Please design the lid that keeps mud out of the lightening pockets in a load boom. The boom's flat side is 28 high. It has two pockets side by side, each 30 long and 20 high, with a 3 rib between them. Taking the middle of that rib as datum, the pockets end 31.5 to either side and 10 above and below. Bolt heads stand on the same face from 43 out on both sides. The metal beyond the pockets' ends is 7.9 thick.

The lid carries no load but gets knocked, and must come off for cleaning. There are two booms with two sides each, and 20 products a year, which makes 80.

With no load to carry, 1 mm of 6061-T6 sheet is enough, cut flat by laser. At 81 x 26 mm it laps the pockets by 9 mm at the ends and 3 mm along the edges. It stays 1 mm inside the boom's own edges and 2.5 mm clear of the bolt heads.

The wide end laps give room for four M2.5 screws, in 2.9 mm holes 75 x 20 mm apart. There they find solid metal beyond the pockets. Corners are rounded to 3 mm. The plate is symmetrical both ways, so one part fits all four places and can't be put on wrongly.

The model, in build123d:

```python
"""Boom cover."""

from build123d import *

CLEAR = {2.5: 2.9, 3: 3.4, 4: 4.5, 5: 5.5, 6: 6.6, 8: 9}
BOOM_COVER = (81, 26)
SIDE_COVER_T = 1
CUT = Mode.SUBTRACT


def cover_screws(size, at=(0, 0), margin=3):
    return [(at[0] + s * (size[0] / 2 - margin), at[1] + t * (size[1] / 2 - margin)) for s in (-1, 1) for t in (-1, 1)]


size = BOOM_COVER

with BuildPart() as cover:
    with BuildSketch():
        RectangleRounded(*size, 3)
        with Locations(cover_screws(size)):
            Circle(CLEAR[2.5] / 2, mode=CUT)
    extrude(amount=SIDE_COVER_T)

result = cover.part
```
